A shower's temperature drum must stop at 38 °C and turn past that point only while a button is pressed. We need the fixed part that a pin in the drum runs against; 3,000 a year.

Datum: a shoulder on the thermostat's neck, outward positive.
- Neck: 36 serrations, Ø22 over tips and Ø20.4 at roots, from −25 to −16; then Ø19.6 up to the shoulder; Ø15 beyond it. A nut with a Ø27 bore ends at −23.5.
- Drum: turns round the part with a Ø41 bore; its floor is at +7 and keeps the part on.
- Pin: Ø3, parallel to the axis, its end at +3.3. Its centre runs at radius 18.5, or at 15 with the button pressed.

Seen from the front, the pin is at the left at 38 °C. Cold ends 150° clockwise from there; hot ends 100° anticlockwise, button pressed.

The fitter must be able to reset it by small angles. Load: 3 N m on the drum. It warms to 60 °C.

Fine teeth, a curved rim and ribs in one piece point to a moulding. Acetal is tough and slides well on steel. The tool parts under the flange, with 0.75° of draft.

A Ø40 flange, 2.5 thick, rests on the neck's shoulder. A sleeve reaches back to the serrations, which hold the part against turning. Pulled off and refitted, it moves in steps of 10°.

On the flange stands a rim 2.5 wide and 4 high, from the 38 °C point anticlockwise past the hot end to the cold end. The free pin meets its end. At 3 N m that is 162 N, along a line, since the pin is round and the end flat. The draft leans the end back by 0.042 mm over the 3.2 mm that the pin covers, so the pin's tip beds in first. At 60 °C acetal yields near 40 MPa and resists a dent with about three times that, 120 MPa, so the dent grows 3 mm long, on average 162 / (3 × 120) = 0.45 mm wide, and 0.04 mm deep at the tip. That moves the stop by 0.12°, which does no harm. Behind it the rim's 2.5 × 4 mm carries 16 MPa. Pressed, the pin passes inside the rim with 1 mm to spare. If the button is let go there, the pin rides on the rim's inside at radius 16, and the drum can still be turned hotter, up to the hot rib.

Two radial ribs end the cold and hot travel. The hot one takes 200 N at radius 15, so a curved brace at that radius ties the two ribs together. The rim's top is 0.5 mm short of the drum's floor.

The model, in CadQuery:

```python
"""Temperature stop."""

from math import cos, radians, sin, sqrt, tan
import cadquery as cq

BUTTON_TRAVEL = 3.5
CATCH_D = 3
CATCH_R = 18.5
STOP_D = 40
STOP_T = 2.5
STOP_HOLE = 15.5
SLEEVE_D, SLEEVE_BORE, SLEEVE_L = 25.5, 20, 23.5
RIM_W, RIM_H, BRACE_W, MOULD_DRAFT = 2.5, 4, 2, 0.75
COLD, HOT = -150, 100  # turn of the drum from the safe stop at 38 °C
NECK_SPLINE = (22, 20.4, 36)
SPLINE_L = 8
SPLINE_PLAY = 0.1


def polar(r, angle):
    return r * cos(radians(angle)), r * sin(radians(angle))


def turned(u, v, angle):
    """The point (u, v) turned about the centre."""
    c, s = polar(1, angle)
    return u * c - v * s, u * s + v * c


def on_circle(r, v, angle):
    """The point of a circle at a distance v beside the ray at an angle."""
    return turned(sqrt(r**2 - v**2), v, angle)


def serration(spline, play=0):
    tip, root, teeth = spline
    return [polar(((tip, root)[i % 2] + play) / 2, 180 * i / teeth) for i in range(2 * teeth)]


safe = 180  # the button points left at the safe stop
hot, cold = safe + HOT, safe + COLD + 360

# disc and drafted sleeve
sleeve_end = SLEEVE_D / 2 - SLEEVE_L * tan(radians(MOULD_DRAFT))
stop = (
    cq.Workplane("XZ")
    .polyline([
        (0, -SLEEVE_L),
        (sleeve_end, -SLEEVE_L),
        (SLEEVE_D / 2, 0),
        (STOP_D / 2, 0),
        (STOP_D / 2, STOP_T),
        (0, STOP_T),
    ])
    .close()
    .revolve(360, (0, 0), (0, 1))
    .edges(cq.selectors.RadiusNthSelector(1))
    .fillet(1)
)

# raised rim from the safe stop round to the cold rib, the hot rib inside it, and a brace between the ribs
rim_r = STOP_D / 2 - RIM_W
rib_r = STOP_HOLE / 2 + 1
near, far = CATCH_D / 2, CATCH_D / 2 + RIM_W
rim = (
    cq.Workplane("XY", origin=(0, 0, STOP_T))
    .moveTo(*on_circle(STOP_D / 2, near, safe))
    .threePointArc(polar(STOP_D / 2, (safe + cold) / 2), on_circle(STOP_D / 2, -near, cold))
    .lineTo(*turned(rib_r, -near, cold))
    .lineTo(*turned(rib_r, -far, cold))
    .lineTo(*on_circle(rim_r, -far, cold))
    .threePointArc(polar(rim_r, (hot + cold) / 2), on_circle(rim_r, far, hot))
    .lineTo(*turned(rib_r, far, hot))
    .lineTo(*turned(rib_r, near, hot))
    .lineTo(*on_circle(rim_r, near, hot))
    .threePointArc(polar(rim_r, (safe + hot) / 2), on_circle(rim_r, near, safe))
    .close()
    .extrude(RIM_H, taper=MOULD_DRAFT)
)

# the brace ends inside the ribs
brace_outer = CATCH_R - BUTTON_TRAVEL + BRACE_W / 2
brace_inner = CATCH_R - BUTTON_TRAVEL - BRACE_W / 2
draft = RIM_H * tan(radians(MOULD_DRAFT))
start, end = hot + 10, cold - 10
brace = (
    cq.Workplane("XZ")
    .polyline([
        (brace_inner, STOP_T),
        (brace_outer, STOP_T),
        (brace_outer - draft, STOP_T + RIM_H),
        (brace_inner + draft, STOP_T + RIM_H),
    ])
    .close()
    .revolve(end - start, (0, 0), (0, 1))
    .rotate((0, 0, 0), (0, 0, 1), start)
)

hole = cq.Workplane("XY").circle(STOP_HOLE / 2).extrude(STOP_T)
bore = cq.Workplane(obj=cq.Solid.makeCone(
    (NECK_SPLINE[1] + SPLINE_PLAY) / 2,
    SLEEVE_BORE / 2,
    SLEEVE_L - SPLINE_L,
    pnt=cq.Vector(0, 0, SPLINE_L - SLEEVE_L),
))
spline = (
    cq.Workplane("XY", origin=(0, 0, -SLEEVE_L))
    .polyline(serration(NECK_SPLINE, 2 * SPLINE_PLAY))
    .close()
    .extrude(SPLINE_L)
)

result = stop.union(rim).union(brace).cut(hole).cut(bore).cut(spline)
```
